- Between wafers, a scrubber's sponge brush parks in this pot. Pure water wells up round it and spills over the rim, so the sponge never dries and its particles are carried off.
- The pot stands upright in a round seat in a PVC tub floor. The seat is 63.4 mm across and about 5 mm deep. Heights below are from its bottom.
- Water enters through a 5 mm hole in the middle of the seat. The overflow may run down outside, as the tub drains.
- Parked brush, on the pot's axis: sponge 24 mm across, face at 173 mm; its screwed cap, 35 mm across, reaches from 180 to 195 mm. Water must cover all the bare sponge but stay below the cap's upper joint at 195 mm.
- The brush rises 40 mm, then swings away level.
- The nearest tub wall is 57 mm from the axis.
- Deionised water, 20 to 25 °C, no pressure.
- 80 a year.

The pot has to keep a parked sponge under clean, overflowing water, and at 80 a year it should need almost no work. A sawn length of 63 mm PVC pipe does it: the pipe drops into the 63.4 mm seat and is hot-gas welded to the floor, which is PVC too. The weld also seals the foot.

The length sets the water level. At 187 mm the rim is 14 mm above the sponge's face and 7 mm above the cap's lower edge, so the bare sponge is covered. It is still 8 mm below the cap's upper joint. When the brush has risen 40 mm its face is at 213 mm and passes 26 mm over the rim.

With a 3 mm wall the bore is 57 mm. That leaves 11 mm all round the 35 mm cap, so water can rise past the brush and spill on every side. The rim is plain and level, without a spout, so that the flow isn't drawn to one side.

The part in CadQuery (millimetres):

```python
"""Brush pot. Fed through the tub's floor, it overflows round the parked brush.

TUB_FLOOR, VALLEY_Z, STAND_Z and POT_TOP are heights over the floor's underside; the seat's bottom is at STAND_Z.
The solid itself stands on z = 0, the seat's bottom.
"""

import cadquery as cq

TUB_L = 590
TUB_FLOOR = 25
FLOOR_FALL, CHANNEL_W = 1 / 50, 40  # the tub's floor falls from both ends to a channel across its middle
VALLEY_Z = TUB_FLOOR - FLOOR_FALL * (TUB_L - CHANNEL_W) / 2
STAND_Z = VALLEY_Z - 1.5
POT_D = 63
POT_TOP = 205


def standpipe(diameter, wall, top):
    """A sawn length of pipe that stands on the tub's floor."""
    return (
        cq.Workplane("XY")
        .circle(diameter / 2)
        .circle(diameter / 2 - wall)
        .extrude(top - STAND_Z)
    )


pot = standpipe(POT_D, 3, POT_TOP)

result = pot
```
